Midway under a plastic bed that carries test-tube racks, a support is needed to keep the bed from sagging. It stands on a 1.2 mm steel floor and meets the bed's flat underside 85.8 mm above it; in the worst case it takes the whole load of 70 N. One M3 screw comes 4.8 mm up through the floor on the support's axis, and the case of a lamp stands 9 mm from that axis. Solvent or water may drip on it, and 600 a year are wanted.

A round post with one thread does this job. It is cut from 12 mm aluminium bar, faced at both ends to 85.8 mm and tapped at one. The bar's own surface stays as it is, so the lathe work is short, and 6061 doesn't rust where water drips.

The diameter is set by the room. A radius of 6 mm leaves 3 mm to the lamp's case, and still gives the post a broad foot to stand upright on with a single screw.

The M3 thread is 6 mm deep, so the screw's 4.8 mm end can't bottom before the post is tight.

At the top a 1 mm chamfer takes off the edge that would dig into the plastic. The face left is 10 mm across, and 70 N / 78.5 mm² = 0.9 MPa is little for a moulded bed. The top is plain: the bed only rests on it and can be lifted off.

The part in CadQuery (millimetres):

```python
"""Bed post."""

import cadquery as cq

THREADS = {3: (0.5, 2.5), 4: (0.7, 3.3), 4.83: (0.794, 4.1), 5: (0.8, 4.2), 6: (1, 5), 6.35: (0.907, 5.5), 7.94: (1.058, 6.9), 10: (1, 9), 16: (1, 15)}
FLOOR = 10
T = 1.2
DECK = FLOOR + T
WALL = 3
SUMP_Z = 100
BED_POST_D = 12


def tapped(size, depth):
    pitch, core = THREADS[size]
    thread = cq.Workplane("XY").circle(size / 2).extrude(depth)
    return thread.union(cq.Workplane("XY").circle(core / 2).extrude(depth + 3 * pitch))


height = SUMP_Z - WALL - DECK
post = (
    cq.Workplane("XY")
    .circle(BED_POST_D / 2)
    .extrude(height)
    .faces("<Z")
    .chamfer(0.5)
    .faces(">Z")
    .chamfer(1)
    .cut(tapped(3, 6))
)

result = post
```
